Forty a year are wanted of a fixed stop against which a sprung plunger levels a tilting lid. All sizes are in mm.

- It hangs from a press's tool plate, which has an M4 thread 8 deep on the same axis.
- Its lower end must be flat and lie 24 below the plate, on the lid's tilt axis.
- The plunger, 12 across, presses up against that end with 38 N. When the lid tilts, the plunger must bear on an edge far enough out to give at least 150 N mm.
- A sleeve of 12 bore surrounds it, rises to 22.5 above the tilt axis, and moves with the lid: 5 degrees each way, and 0.5 sideways. The two must never touch.
- The thread is reached only from below, before the lid is hung.
- Dry, greased surroundings.

The foot wants to be wide and the rest thin. For 150 N mm at 38 N the edge must lie at least 3.95 mm out. A foot of 9.4 mm with a 0.2 mm edge break puts it at 4.5 mm and gives 171 N mm with the pin central. Over the foot's 5 mm of height the tilting sleeve closes in by 0.44 mm, plus 0.5 mm of shift, so 5.06 mm of its 6 mm is left for the foot's 4.7 mm radius.

At the sleeve's mouth the swing is 22.5 x tan 5° = 2.0 mm, plus 0.5 mm. That leaves 3.5 mm for the 3.2 mm radius of a 6.4 mm neck. A 3 mm taper joins foot and neck.

One M4 screw goes up through the middle. Its head sits in a counterbore of 7.5 mm, 5 mm deep, behind the flat face. The taper starts at that level, so the neck keeps 1.05 mm of wall round the screw.

Only the screw holds the pin central, so foot, neck and screw hole are sized together. A 4.5 mm hole lets the pin sit 0.25 mm off, while a 10 mm foot has only 0.06 mm to spare and a 7 mm neck 0.03 mm: at full tilt and shift either can foul the sleeve by about 0.2 mm. Hence the slimmer foot and neck, and a screw hole of 4.3 mm. The pin can sit 0.15 mm off where there is room for 0.3 mm, and the plunger still gives 4.35 x 38 = 165 N mm.

It is turned from free-cutting steel and blackened.

CAD program (CadQuery, mm):

```python
"""Centring pin. Hangs from the tool plate into the sleeve; z up from its foot."""

import cadquery as cq

M4_D = 4
JOINT_H = 40
BALL_Z = 16
PIN_FOOT, PIN_NECK, PIN_TAPER, PIN_SINK, PIN_BREAK = (9.4, 5), 6.4, 3, (7.5, 5), 0.2  # foot and neck clear the sleeve's bore at full tilt and shift, even with the pin off centre by its play
PIN_PLAY = 0.15  # round the screw; a close hole, as nothing else centres the pin
PIN_L = JOINT_H - BALL_Z

foot, h = PIN_FOOT[0] / 2, PIN_FOOT[1]
pin = (
    cq.Workplane("XZ")
    .polyline([(0, 0), (foot, 0), (foot, h), (PIN_NECK / 2, h + PIN_TAPER), (PIN_NECK / 2, PIN_L), (0, PIN_L)])
    .close()
    .revolve(360, (0, 0), (0, 1))
    .faces("<Z or >Z")
    .edges()
    .chamfer(PIN_BREAK)
    .faces("<Z")
    .workplane(origin=(0, 0, 0))
    .cboreHole(M4_D + 2 * PIN_PLAY, PIN_SINK[0], PIN_SINK[1])
)

result = pin
```
